Under each vacuum bar of a panel gripper, every suction cell has a flap that shuts when no board covers it. This part is the spacer that gives the flaps room to move.

Above it is the bar's flat underside, 1,240 x 130 mm, with 3 mm suction holes. The middle 1,187 mm of it is the bar's body; the rest is an end cap with its gasket at each end, which comes off to free the vacuum ejector behind it. Below it lies a 0.25 mm plastic film with the flaps. Measured from the bar's centre, there are 29 x 3 cells at 40 mm pitch, and each hole sits 5 mm along the bar from its cell's centre. A flap is 24 x 12 mm with a 2 mm slit round it, but for a neck 4 mm wide that holds it at the end farther from the hole. It must reach the hole at roughly 10 l/min, yet stay open at the trickle under a covered cell. Twelve M4 screws pass through at x = ±100, ±300 and ±500, y = ±20. Air may not leak from cell to cell. 240 a year.

The thickness is the function here: it is the distance that a flap travels. I choose 0.8 mm. By estimate, a 0.25 mm flap then shuts at about 9 l/min; this needs a test on a trial bar before the thickness is fixed.

The sheet is 5052-H32, which holds that gauge and stays flat, laser-cut to the full 1,240 × 130 mm. It has 87 windows of 28 × 16 mm with round ends, the outline of flap and slit together, so nothing catches the flap. Webs of 12 mm along the bar and 24 mm across it remain between windows and seal each cell from the next. Glued to the bar's body, they also can't shift over the suction holes. The last 26.5 mm at each end of the sheet stay free of glue, so that the end caps still come off. Twelve 4.5 mm holes clear the M4 screws.

The part in CadQuery (millimetres):

```python
"""Valve plate. Its windows give the reeds their lift."""

import cadquery as cq

BAR_L = 1240
BAR_W = 130
BAR_R = 3
CAP_T = 25
GASKET_GAP = 1.5
BODY_L = BAR_L - 2 * (CAP_T + GASKET_GAP)
VALVE_PLATE_T = 0.8
FOAM_SCREW_PITCH = 200
CELLS = (29, 3)
CELL_PITCH = 40
CELL = (28, 16)
CLEARANCE = {4: 4.5, 5: 5.5, 6: 6.6, 8: 9, 10: 11, 12: 13.5, 16: 17.5}


def row(length, pitch, margin=15):
    """As many evenly spaced places as fit on a length, about its middle."""
    count = int((length - 2 * margin) // pitch) + 1
    return [(k - (count - 1) / 2) * pitch for k in range(count)]


FOAM_SCREWS = [(x, side * CELL_PITCH / 2) for side in (-1, 1) for x in row(BODY_L, FOAM_SCREW_PITCH)]
thickness = VALVE_PLATE_T
screw_hole = CLEARANCE[4]

sheet = (
    cq.Workplane("XY")
    .box(BAR_L, BAR_W, thickness, centered=(True, True, False))
    .edges("|Z")
    .fillet(BAR_R)
    .faces(">Z")
    .workplane(origin=(0, 0, 0))
    .rarray(CELL_PITCH, CELL_PITCH, *CELLS)
    .slot2D(*CELL)
    .cutThruAll()
    .faces(">Z")
    .workplane(origin=(0, 0, 0))
    .pushPoints(FOAM_SCREWS)
    .hole(screw_hole)
)

result = sheet
```
